- Two roller chains drag slats along the floor of a feed hopper. Each needs a track that spares the stainless floor pan.
- Lengths from the hopper's front wall: the pan's full-width part runs from 520 to 3,150 mm.
- Chain: centred 445 mm from the hopper's centreline, pitch 41.4, rollers 17.8 mm across and 22.2 mm wide. The rollers' undersides must run 10 mm above the pan.
- Slats end 424 mm from the centreline and run 3.9 mm above the pan; the wall stands at 475 mm.
- Threaded M8 inserts lie under the pan on the chain's line, at 560 mm and every 425 mm up to 3,110 mm.
- About 1 kN of chain, slats and feed rests on each track. Speed 25 mm/s at most, several runs a day.
- Acidic silage juice, grit, no lubricant.
- 120 a year.

Load and speed are low: 1 kN spread over some 63 rollers is 16 N each, at 25 mm/s. What matters is acid, grit and running dry. HDPE takes all three, costs little and is sawn from sheet, so no tooling is needed.

The strip is 25 mm wide, a little more than the 22.2 mm rollers, and stays 8.5 mm clear of the slat ends. Its 10 mm thickness sets the rollers' height. It runs the whole 2,630 mm in one piece, so no joint can catch a roller.

Seven holes match the inserts, the middle one round and the others slots. They are countersunk for M8 heads, 17.9 mm across, which leaves 3.5 mm of plastic on each side. The holes are 8.8 mm wide, so the screws pass freely.

Were the heads flush with the new surface, the first wear would put the rollers on them, and the strip would have no depth to wear. So the heads are sunk 3 mm, in straight-sided recesses 18 mm wide, which leaves 2.4 mm of plastic under the countersinks. The rollers span the recesses and rest on 2.1 mm of plastic at each side. A 90° countersink merely cut 3 mm deeper would open to 23.9 mm, and the 22.2 mm rollers would drop into it. After 3 mm of wear the slats still clear the pan by 0.9 mm, but rollers begin to touch the heads, and then the strip is due for replacement.

The strip also needs room to grow. Per metre and kelvin, HDPE lengthens by about 0.17 mm more than the steel below. In round holes, countersunk heads would hold it fast: warmed by 30 K, it would be 2.2 mm too long between every two screws and bow up under the chain. So all holes but the middle one are slots along the strip, 8.8 mm wide and 23 mm long, recessed and countersunk over their whole length. They give each screw 7.1 mm either way, and the outermost need 6.5 mm. The screws are set just snug, with threadlocker, so that the strip can slide.

The part in CadQuery (millimetres):

```python
"""Wear strip. X from the chain's line, Y from the hopper's front wall, Z up from the pan."""

import cadquery as cq

bearer_ys = [560 + 425 * k for k in range(7)]
pan_start = 520
pan_end = 3150
strip_t = 10
wear = 3  # the screw heads are sunk so far
recess_w = 18  # for M8 countersunk heads; the 22.2 rollers span it
hole_w = 8.8
slot_play = 7.1  # either way, as the strip grows and shrinks; the outermost screws need 6.5

seat = strip_t - wear
neck = seat - (recess_w - hole_w) / 2
middle = len(bearer_ys) // 2  # this screw alone holds the strip in place

top = cq.Workplane("XY", origin=(0, 0, strip_t))
result = cq.Workplane("XY", origin=(0, pan_start, 0)).box(
    25, pan_end - pan_start, strip_t, centered=(True, False, False)
)

# For ISO 10642 heads: a straight recess, a 90 degree countersink and the hole below.
for k, y in enumerate(bearer_ys):
    if k == middle:
        result = (
            result.copyWorkplane(top)
            .pushPoints([(0, y)])
            .circle(recess_w / 2)
            .cutBlind(-wear)
            .copyWorkplane(cq.Workplane("XY", origin=(0, 0, seat)))
            .pushPoints([(0, y)])
            .cskHole(hole_w, recess_w, 90)
        )
    else:
        countersink = (
            cq.Workplane("XY", origin=(0, y, neck))
            .slot2D(2 * slot_play + hole_w, hole_w, 90)
            .workplane(offset=seat - neck)
            .slot2D(2 * slot_play + recess_w, recess_w, 90)
            .loft(ruled=True)
        )
        result = (
            result.copyWorkplane(top)
            .pushPoints([(0, y)])
            .slot2D(2 * slot_play + recess_w, recess_w, 90)
            .cutBlind(-wear)
            .cut(countersink)
            .copyWorkplane(top)
            .pushPoints([(0, y)])
            .slot2D(2 * slot_play + hole_w, hole_w, 90)
            .cutBlind(-strip_t)
        )
```
